The lower cover of a guide robot floats and acts as its bumper. It has a front and a rear half, which meet in an upright seam on each flank. This part ties both halves to a steel plate behind the seam, 105 mm above the floor. Sizes are from the robot's middle and the seam.

- Steel plate: 3 mm thick, upright, outer face 247 mm out, with 4.5 mm holes 7 mm to either side of the seam.
- Covers: 4 mm ABS with 5.5 mm holes 16 mm to either side of the seam. Their inside is about 266 mm out, leans outward by 14 degrees going up, and curves gently, at about 530 mm radius.
- The gap between the covers must come out at 1 mm without measuring.
- Both covers come off for service.
- Knocks: 100 N in any direction.
- 200 a year.

One face must be upright and flat, the other leaning and curved. That is an awkward block to mill and an easy one to print, so it is PA12 powder.

The pad is 46 mm long, enough for one screw into each cover, and 22 mm high. Its outer face is crowned to 530 mm and tilted with the wall, so the covers lie flat on it and aren't pulled out of shape.

A rib 1 mm thick stands 2 mm proud along the seam. The edges of both covers butt against it, and that sets the gap at 1 mm. A rib of 0.9 mm would leave the gap 0.1 mm under what is asked.

Only about 19 mm lies between plate and covers, and the M4 brass inserts from both sides need holes 9.5 mm deep. In line they would meet. The pair toward the plate sits 7 mm from the seam and the pair toward the covers 16 mm, so 4 mm of nylon stays between them. Inserts last through repeated service where bare nylon threads would not.

CAD program (build123d, mm):

```python
"""Lower skirt pad."""

import functools
import math
from bisect import bisect
from itertools import accumulate
from build123d import *

ROWS = {
    "body": [(20, 241, -236, 236, 0, 2.3), (65, 258, -251, 251, 0, 2.3), (130, 275, -268, 268, 0, 2.3), (220, 280, -278, 278, 0, 2.3),
             (330, 280, -280, 279, 0, 2.3), (390, 278, -268, 276, 0, 2.7), (450, 274, -241, 272, 0, 4.0), (520, 268, -217, 266, 0, 5.8),
             (600, 261, -197, 257, 0, 6.6), (720, 248, -167, 239, 2, 7.0), (840, 231, -137, 213, 5, 7.6), (940, 208, -112, 183, 8, 8.4),
             (1000, 182, -97, 158, 11, 8.0), (1045, 146, -83, 130, 13, 5.5), (1075, 98, -60, 96, 15, 3.0), (1091, 30, -15, 45, 15, 2.3)],
    "head": [(1103, 27, -12, 42, 15, 2.3), (1108, 80, -60, 90, 15, 2.4), (1128, 118, -95, 124, 15, 2.5), (1170, 134, -112, 140, 15, 2.6),
             (1220, 135, -115, 143, 15, 2.6), (1280, 122, -101, 131, 15, 2.6), (1320, 94, -75, 105, 15, 2.5), (1340, 54, -38, 68, 15, 2.4),
             (1346, 21, -6, 36, 15, 2.3)]}
FULLNESS = 2.3  # of the sides and the back: 2 is an ellipse
WALL = 4
SEAM_CROWN, SEAM_SCREW, SEAM_RIB = 530, 16, (1, 18, 2)  # pads behind the upright seams, each with a rib that sets the gap
WAIST_SCREW_Z = 345
POST_X = 247
POST_T = 3
SKIRT_PAD, SKIRT_SCREW_Z, SKIRT_PAD_PITCH, SKIRT_PAD_X = (46, 22), (105, 236), 14, (POST_X, POST_X + POST_T)  # the lower pad, the upper one
SIDES = (-1, 1)
INSERT_D = 5
INSERT_L = 8
DOWN = (Align.CENTER, Align.CENTER, Align.MAX)


@functools.cache
def fair(name):
    """A function of 0 to 1 that runs through a skin's rows as a natural cubic spline."""
    rows = ROWS[name]
    steps = [math.hypot(b[0] - a[0], max(abs(v - u) for u, v in zip(a[1:4], b[1:4]))) for a, b in zip(rows, rows[1:])]
    knots, bends = [0, *accumulate(steps)], [[0.0] * len(r) for r in rows]
    for _ in range(40):
        for k, (g, h) in enumerate(zip(steps, steps[1:]), 1):
            bends[k] = [(6 * ((c - b) / h - (b - a) / g) - g * p - h * q) / (2 * (g + h))
                        for a, b, c, p, q in zip(*rows[k - 1:k + 2], bends[k - 1], bends[k + 1])]

    def row(share):
        k = min(max(bisect(knots, share * knots[-1]) - 1, 0), len(steps) - 1)
        t = (share * knots[-1] - knots[k]) / steps[k]
        return [a + (b - a) * t - steps[k] ** 2 * t * (1 - t) * ((2 - t) * p + (1 + t) * q) / 6
                for a, b, p, q in zip(rows[k], rows[k + 1], bends[k], bends[k + 1])]
    return row


def spot(row, turn):
    """The point of a section at that turn from +X."""
    z, half, front, back, mid, full = row
    u, v = math.cos(math.radians(turn)), math.sin(math.radians(turn))
    power, reach = full if v < 0 else FULLNESS, 1.0
    for _ in range(8):
        a, b = abs(reach * u) ** power, abs(reach * v) ** FULLNESS
        reach -= reach * (a + b - 1) / (power * a + FULLNESS * b)
    return Vector(half * reach * u, mid + (mid - front if v < 0 else back - mid) * reach * v, z)


def surface(name, share, turn, inset):
    """A point that far under a skin, and the way out there."""
    row = fair(name)
    here = row(share)
    around, upward = spot(here, turn + 0.01) - spot(here, turn - 0.01), spot(row(share + 1e-4), turn) - spot(row(share - 1e-4), turn)
    out = around.cross(upward).normalized()
    return spot(here, turn) - out * inset, out


def on_body(z, turn, inset=0, name="body"):
    """The plane that touches the body or the head at that height and turn: Z points out, Y upward."""
    low, high = 0, 1
    for _ in range(30):
        share = (low + high) / 2
        low, high = (share, high) if surface(name, share, turn, inset)[0].Z < z else (low, share)
    point, out = surface(name, low, turn, inset)
    return Plane(point, Vector(0, 0, 1).cross(out), out)


def oblong(width, height, radius, x=0, y=0):
    with BuildSketch() as outline:
        with Locations((x, y)):
            RectangleRounded(width, height, radius)
    return outline.sketch


def grid(width, depth):
    """The corners of a rectangle about the origin; two places if one size is 0."""
    return sorted({(u * width / 2, v * depth / 2) for u in SIDES for v in SIDES})


def pattern(places, points, z=0, turn=Location()):
    """Those points at height z on each of the places."""
    return [at * Pos(x, y, z) * turn for at in (places if isinstance(places, list) else [places]) for x, y in points]


def facing(point, way, x_way=(1, 0, 0)):
    return Plane(point, x_way, way).location


FLANKS = [Rot(0, 0, 180), Location()]
SKIRT_PAD_INSERTS = pattern([flank * facing((x, 0, z), (-1, 0, 0), (0, 1, 0)) for flank in FLANKS for x, z in zip(SKIRT_PAD_X, SKIRT_SCREW_Z)], grid(SKIRT_PAD_PITCH, 0))


def seam_holes(pad):
    """The two inserts in a seam's pad, one for the front cover and one for the rear."""
    return [pad * Pos(0, 0, -SEAM_CROWN) * Rot(0, side * math.degrees(SEAM_SCREW / SEAM_CROWN), 0) * Pos(0, 0, SEAM_CROWN) for side in SIDES]


*SKIRT_PADS, WAIST_PAD_AT = (on_body(z, 0, WALL + 0.03).location for z in (*SKIRT_SCREW_Z, WAIST_SCREW_Z))


def insert_holes(places):
    with Locations(*places):
        Cylinder(INSERT_D / 2, INSERT_L + 1.5, align=DOWN, mode=Mode.SUBTRACT)


def seam_pad(at, width, height, depth, rise=0):
    """In the open part: a crowned pad behind an upright seam. The covers' edges butt against its rib."""
    with BuildPart(mode=Mode.PRIVATE) as pad:
        extrude(oblong(width, height, 4, y=rise), depth, both=True)
        with Locations((0, 0, -SEAM_CROWN)):
            Sphere(SEAM_CROWN, rotation=(90, 0, 0), mode=Mode.INTERSECT)
        Box(*SEAM_RIB[:2], 2 * SEAM_RIB[2])
    add(at * pad.part)
    insert_holes(seam_holes(at))


k = 0

with BuildPart() as pad:
    seam_pad(SKIRT_PADS[k], *SKIRT_PAD, 40)
    split(bisect_by=Plane.YZ.offset(SKIRT_PAD_X[k]))
    insert_holes(SKIRT_PAD_INSERTS)

result = pad.part
```
